- Holds a keyed pinion on a servo motor's shaft, so that its screw clamps the pinion against the shaft's collar.
- Datum: the pinion's free end face.
- Pinion: bore 28 with a 0.3 chamfer, keyway 8 wide and 3.3 deep through its whole length, tooth roots 47 across.
- Shaft: 28 across, ends 19 mm inside the pinion, M10 thread 26 deep in its end.
- Screw: M10 × 40 socket head, 16 across and 10 high, about 38 kN of preload.
- A cast floor lies 16 mm beyond the datum; nothing may touch it.
- Turns at up to 3,750 rpm in grease, reversing often.
- 400 a year.

The shaft stops 19 mm short of the pinion's end, so a flat washer would leave the screw crossing a gap with nothing to centre it. This piece is a thick end plate with a spigot, turned and parted off tempered 42CrMo4 bar.

The spigot is 27.9 across and 18.5 long. It centres the plate in the bore and ends 0.5 mm before the shaft, so the clamping force goes through the pinion and not into the shaft's end.

The plate is 38 across, inside the tooth roots. Less the keyway and the bore's chamfer, it presses on the pinion with 38,000 / 466 mm² = 82 MPa, which tempered steel bears easily.

A 10 mm head on a 6 mm plate would just reach the cast floor. I sink the head 4 mm into a 17 mm recess, which leaves 4 mm of air. The M10 then still has 19 mm of thread in the shaft.

The part in FreeCAD (millimetres):

```python
"""J1 pinion washer."""

import FreeCAD as App
import Part
from FreeCAD import Vector

RUN = 0.1
CLEARANCE = {3: 3.4, 4: 4.5, 5: 5.5, 6: 6.6, 8: 9, 10: 11, 12: 13.5}
HEAD = {3: 5.5, 4: 7, 5: 8.5, 6: 10, 8: 13, 10: 16, 12: 18}
FLOAT = 0.5
# LARGE_SERVO, with the long shaft
COLLAR_H = 8
SHAFT = 28
SHAFT_H = 80
TIP = 10
J1_MOTOR_Z = 389
J1_GEAR_Z = 292

J1_PINION_Z = J1_GEAR_Z - 2
J1_PINION_L = J1_MOTOR_Z - COLLAR_H - J1_PINION_Z

# J1_END_PLATE
PLATE_D = 38
PLATE_T = 6
PLATE_SEAT = 2  # z under the screw's head

spigot = J1_PINION_L + COLLAR_H - SHAFT_H - FLOAT

washer = Part.makeCylinder(PLATE_D / 2, PLATE_T).fuse(
    Part.makeCylinder((SHAFT - RUN) / 2, spigot, Vector(0, 0, -spigot))
)
hole = Part.makeCylinder(CLEARANCE[TIP] / 2, spigot + PLATE_T + 2, Vector(0, 0, -spigot - 1))
sunk = Part.makeCylinder((HEAD[TIP] + 1) / 2, PLATE_T - PLATE_SEAT + 1, Vector(0, 0, PLATE_SEAT))

result = washer.cut(hole).cut(sunk).removeSplitter()
Part.show(result)
```
